A servo motor's rear ball bearing, 15 × 35 × 11 mm, sits in an aluminium bracket and must be held against the shoulder behind it when the shaft is pulled forward with 147 N. The part lies on the bearing's front face, which stands 0.15 mm out of its 41 mm boss. Three M2.5 screws come through the bracket from the rear, on a 21 mm radius at 30°, 150° and 270°, and their tips end 2.5 mm ahead of the bearing's face. The shaft, 20 mm thick here, turns inside; a spinning disc lies 3.5 mm ahead, and the stator's insulation leaves a round space of 50 mm. Expect up to 115 °C, and 100,000 pieces a year.

The screws arrive from behind, so this part has to be their nut as well as the clamp. I make it a flat steel ring with three tapped holes, which needs no loose nuts near the rotor.

S355 at 2.5 mm gives M2.5 threads 5.5 turns, ends flush with the screw tips and leaves 1 mm to the spinning disc. An aluminium ring would hold these few turns less well.

The hole is 31 mm, so the plate covers the outer 2 mm of the bearing's ring and stays away from shield and inner ring. The outside is 49 mm, which leaves 2.25 mm of steel beyond each thread and fits the 50 mm space.

The bearing stands 0.15 mm proud of its boss, so a flat plate presses on the ring before it can touch the boss. Hole and outline are stamped at one stroke; the threads are drilled and tapped in a jig, and zinc plating follows.

The model, in CadQuery:

```python
"""Bearing plate. Three screws from the rear draw it against the rear bearing's outer ring, and that against its shoulder."""

import cadquery as cq

PLATE_OD = 49
PLATE_ID = 31
PLATE_T = 2.5
PLATE_SCREW_R = 21

result = (
    cq.Workplane("XY")
    .circle(PLATE_OD / 2)
    .circle(PLATE_ID / 2)
    .polarArray(PLATE_SCREW_R, 30, 360, 3)
    .circle(2.5 / 2)
    .extrude(PLATE_T)
)
```
